A bench calorimeter needs a shell that closes its top and both sides. Distances are y rearward from its front edge and z up from its lower edge.

- Floor pan, 197.6 mm wide over its upright sides: M3 nuts in each side at y 35, 210 and 380, z 12.
- Rear panel, same width, 150.5 mm high, outer face at y 424: M3 nuts in each side at y 413, z 40 and 125.
- A liquid tray, 95 × 90 mm with 12 mm corner radii, drops in from above, centred at y 63.5. Its gasket seals on the shell's top.
- Another unit hangs above: nothing may reach over z 154.
- The shell must be earthed through its screws, and lift off upward for service.
- Hands touch every edge. The shop's tumbler takes pieces up to 300 mm long.
- 100 a year.

Top and sides in one piece leave no seam for liquid to enter, so the shell is an upturned U, laser-cut and folded from one blank of about 495 × 424 mm. I use DC01 steel of 1.2 mm. It has three times the stiffness of aluminium at the same thickness, which matters on a top 200 mm wide that must stay flat under a gasket.

Outside it is 200 × 152 mm. Inside, that matches the pan's width and leaves 0.3 mm over the rear panel. The bends have a 7 mm inner radius, which gives a soft outer edge.

The tray's opening is 95.6 × 90.6 mm, 0.3 mm larger on each side. Ten plain 3.4 mm holes take the M3 screws; toothed washers under their heads bite through the paint and earth the shell.

The blank is too long for the tumbler, so its edges are brushed by hand on both faces while it is flat. Then it is folded and powder-coated.

The part in FreeCAD (millimetres):

```python
"""Case cover."""

import FreeCAD as App
import Part
from FreeCAD import Vector

CLEARANCE = {2: 2.4, 2.5: 2.9, 3: 3.4, 4: 4.5, 5: 5.5, 6: 6.6}
CASE_W = 200
CASE_H = 152
CASE_L = 424
CASE_T = 1.2
CASE_R = 7
CASE_SCREWS, CASE_REAR_SCREWS = [(y, 12) for y in (35, 210, 380)], [(CASE_L - 11, 40), (CASE_L - 11, 125)]
PORT_Y = 63.5
WELL = (95, 90)
WELL_R = 12


def both(width, middle=0):
    return middle - width / 2, middle + width / 2


def block(xs, ys, zs):
    return Part.makeBox(xs[1] - xs[0], ys[1] - ys[0], zs[1] - zs[0], Vector(xs[0], ys[0], zs[0]))


def round_top(shape, r):
    """Rounds the two top edges along Y."""
    top = shape.BoundBox.ZMax
    edges = [e for e in shape.Edges if abs(e.CenterOfMass.z - top) < 0.01 and e.BoundBox.YLength > 1]
    return shape.makeFillet(r, edges)


def make_case_cover():
    outside = round_top(block(both(CASE_W), (0, CASE_L), (0, CASE_H)), CASE_R + CASE_T)
    inside = round_top(block(both(CASE_W - 2 * CASE_T), (-1, CASE_L + 1), (-1, CASE_H - CASE_T)), CASE_R)
    cover = outside.cut(inside)

    well = block(both(WELL[0] + 0.6), both(WELL[1] + 0.6, PORT_Y), (CASE_H - CASE_T, CASE_H))
    well = well.makeFillet(WELL_R, [e for e in well.Edges if e.BoundBox.ZLength > CASE_T / 2])

    # each drill passes through both sides
    side_holes = [
        Part.makeCylinder(CLEARANCE[3] / 2, CASE_W, Vector(-CASE_W / 2, y, z), Vector(1, 0, 0))
        for y, z in CASE_SCREWS + CASE_REAR_SCREWS
    ]
    return cover.cut([well] + side_holes)


result = make_case_cover()
Part.show(result)
```
